- Job: right-hand long member of a spraying drone's frame. It joins the front and rear crossbeams and carries tank, battery and one landing hoop.
- Datum: middle of its outer face; s runs to the tail, z up.
- Crossbeams, 54 mm square, butt on its inside at s = ±328. Arm sockets sit outside them. Four M8 bolts on a 38 mm square pass between, the square's top leaning to the tail by 14.8° in front and 14.2° behind. The upper front and lower rear bolts wear 12 mm shear sleeves.
- Arm cables cross at the centre of each square, through 30 mm. More cables run lengthwise.
- M12 lock plungers: s = -110 and 199.5, z = -16.
- Leg sockets below: M6, 15 mm in from the outer face, at s = ±305 and ±351. Tank, battery and deck supports on top: M5, 15 mm in from the outer face, at s = -206, -100, 96, 144.5, 254.5, 300 and 351.
- Arm clips outside: M5 at (s, z) = (-52, -21), (-47, 0), (105, 5), (100, -17).
- Load: 560 N up from each arm's rotor, 0.80 m from mid-length.
- Wet with fertiliser. 300 a year.

The beam needs a flat outer face for the sockets, flanges above and below for supports, and an open side for cables and nuts. A channel gives all three. I take 6061-T6, 80 x 30 x 3 mm, sawn to 720 mm, with every hole drilled or milled square to a face, then anodised.

If all the weight hung at mid-length, the moment would be 560 N x 0.80 m = 448 N m. With a bolt hole in the top flange the section modulus is about 8,100 mm³, so the stress is 55 MPa. That leaves room for the holes' notches.

The open side faces inward. Leads lie inside the channel, and sockets and clips bear on the flat web outside. At each corner two holes are 12 mm for the sleeves and two are 9 mm for plain bolts, so the sleeves alone locate the joint.

A 3 mm wall is too thin for good threads. The leg, clip and top holes therefore take clinch nuts: 8.7 mm for M6 and 6.4 mm for M5.

CAD program (build123d, mm):

```python
"""Right side beam. The origin lies on the drone's centre line, 175 inboard of the middle of the beam's outer face; y is the brief's s."""

from typing import NamedTuple
from build123d import *

X, Y, Z = Vector(1, 0, 0), Vector(0, 1, 0), Vector(0, 0, 1)
SIDES = (-1, 1)
PITCH = {3: 0.5, 4: 0.7, 5: 0.8, 6: 1, 8: 1.25, 24: 1.5}
TAP_DRILL = {3: 2.5, 4: 3.3, 5: 4.2, 6: 5, 8: 6.8, 24: 22.5}
CLEAR = {3: 3.4, 4: 4.5, 5: 5.5, 6: 6.6, 8: 9}
CLINCH = {3: 4.2, 4: 5.4, 5: 6.4, 6: 8.7}  # holes for self-clinching stand-offs and nuts


class Bore(NamedTuple):
    """A hole from its mouth along a direction. kind: drill, flat (flat bottom), point (it ends in the drill's point), ream, bore, tap (blind) or thread (tapped through)."""
    mouth: tuple
    along: Vector
    d: float
    depth: float
    kind: str = "drill"
    lead: float = 0  # chamfer at the mouth


def drill(holes):
    for h in holes:
        top = Plane(Vector(h.mouth), z_dir=h.along)
        add(Solid.make_cylinder(h.d / 2, h.depth, top), mode=Mode.SUBTRACT)
        if h.lead:
            add(Solid.make_cone(h.d / 2 + h.lead, h.d / 2, h.lead, top), mode=Mode.SUBTRACT)
        if h.kind == "point":
            add(Solid.make_cone(h.d / 2, 0, 0.3 * h.d, top.offset(h.depth)), mode=Mode.SUBTRACT)
        if h.kind == "tap":
            add(Solid.make_cylinder(TAP_DRILL[h.d] / 2, h.depth + 2 * PITCH[h.d], top), mode=Mode.SUBTRACT)


def outline(points, plane=Plane.XY, radius=0):
    """A sketch through points (x, y) or (x, y, corner radius)."""
    with BuildSketch(plane) as sketch:
        Polygon(*[p[:2] for p in points], align=None)
        for p in points:
            if r := (p[2] if len(p) > 2 else radius):
                fillet(sketch.vertices().sort_by_distance((*p[:2], 0))[0], r)
    return sketch.sketch


def prism(points, plane, start, end, radius=0, mode=Mode.ADD, taper=0):
    extrude(outline(points, plane.offset(start), radius), end - start, dir=plane.z_dir, taper=taper, mode=mode)


FRAME_Z, SLOPE = 493, 5.5  # the side beams rise toward the tail
LEAN = {-1: 9.3, 1: 8.7}  # the fold axes lean back, so the front arms rise and the rear arms fall
STATION = 328  # crossbeams, either way from the middle of the side beams
FRAME_X = 175  # outer faces of the side beams
PIN_X, PIN_BACK = 208, 22  # fold pin: from the centre line, and inboard of the crossbeam's axis
TUBE_T = 22
FRAME = Pos(0, 0, FRAME_Z) * Rot(SLOPE, 0, 0)


def cross(sy):
    return FRAME * Pos(0, sy * STATION, 0) * Rot(-SLOPE - LEAN[sy], 0, 0)


def corner(sx, sy):
    """On the fold pin: x outward, y away from the tank."""
    return cross(sy) * Location(Plane((sx * PIN_X, -sy * PIN_BACK, 0), x_dir=sx * X, z_dir=sx * sy * Z))


BEAM_H, BEAM_W, BEAM_WALL, BEAM_END = 80, 30, 3, 360
BEAM_TOP, WEB_IN, FLANGE_X = BEAM_H / 2, FRAME_X - BEAM_WALL, FRAME_X - BEAM_W / 2
PORT = 19
PORTS = [(a * PORT, b * PORT) for a in SIDES for b in SIDES]
CABLE_WAY = 30
LEG_SCREW_Y = 23
DECK_SCREW_S, HANGER_S, HANGER_SCREW_Y, POST_S = (300, 351), 199.5, 55, (-206, 96)
SHEAR_D = 12
SEAT_SCREW_S = -100
PLUNGER_S, PLUNGER_Z, PLUNGER_D = (-110, HANGER_S), -16, 12  # they lock the tank and the battery in
CLIP_AT, CLIP_SCREWS = {-1: 250, 1: 195}, (50, 72)  # along the folded front and rear arm; across it


def clip_place(sx, sy):
    return corner(sx, sy) * Location(Plane((TUBE_T, -CLIP_AT[sy], 0), x_dir=X, z_dir=sx * Y))


def side_beam_holes(sx):
    def web(point, d, kind="drill"):
        p = (FRAME.inverse() * point).position
        return Bore((sx * FRAME_X, p.Y, p.Z), -sx * X, d, BEAM_WALL, kind)

    def flange(s, side, d, kind="drill"):
        return Bore((sx * FLANGE_X, s, side * BEAM_TOP), -side * Z, d, BEAM_WALL, kind)

    legs = [sy * STATION + k * LEG_SCREW_Y for sy in SIDES for k in SIDES]
    return [*(web(cross(sy) * Pos(0, y, z), SHEAR_D if sx * y * z > 0 else CLEAR[8]) for sy in SIDES for y, z in PORTS),
            *(web(cross(sy), CABLE_WAY, "flat") for sy in SIDES), *(web(FRAME * Pos(0, s, PLUNGER_Z), PLUNGER_D + 0.2) for s in PLUNGER_S),
            *(web(clip_place(sx, sy) * Pos(0, y, 0), CLINCH[5]) for sy in SIDES for y in CLIP_SCREWS),
            *(flange(s, -1, CLINCH[6]) for s in legs),
            *(flange(s, 1, CLINCH[5]) for s in (*DECK_SCREW_S, *POST_S, SEAT_SCREW_S, HANGER_S - HANGER_SCREW_Y, HANGER_S + HANGER_SCREW_Y))]


def side_beam_section(sx):
    lip, inner = FRAME_X - BEAM_W, BEAM_TOP - BEAM_WALL
    return [(sx * x, z) for x, z in [(lip, -BEAM_TOP), (FRAME_X, -BEAM_TOP), (FRAME_X, BEAM_TOP), (lip, BEAM_TOP), (lip, inner), (WEB_IN, inner), (WEB_IN, -inner), (lip, -inner)]]


sx = -1

with BuildPart() as beam:
    prism(side_beam_section(sx), Plane.XZ, -BEAM_END, BEAM_END)
    drill(side_beam_holes(sx))

result = beam.part
```
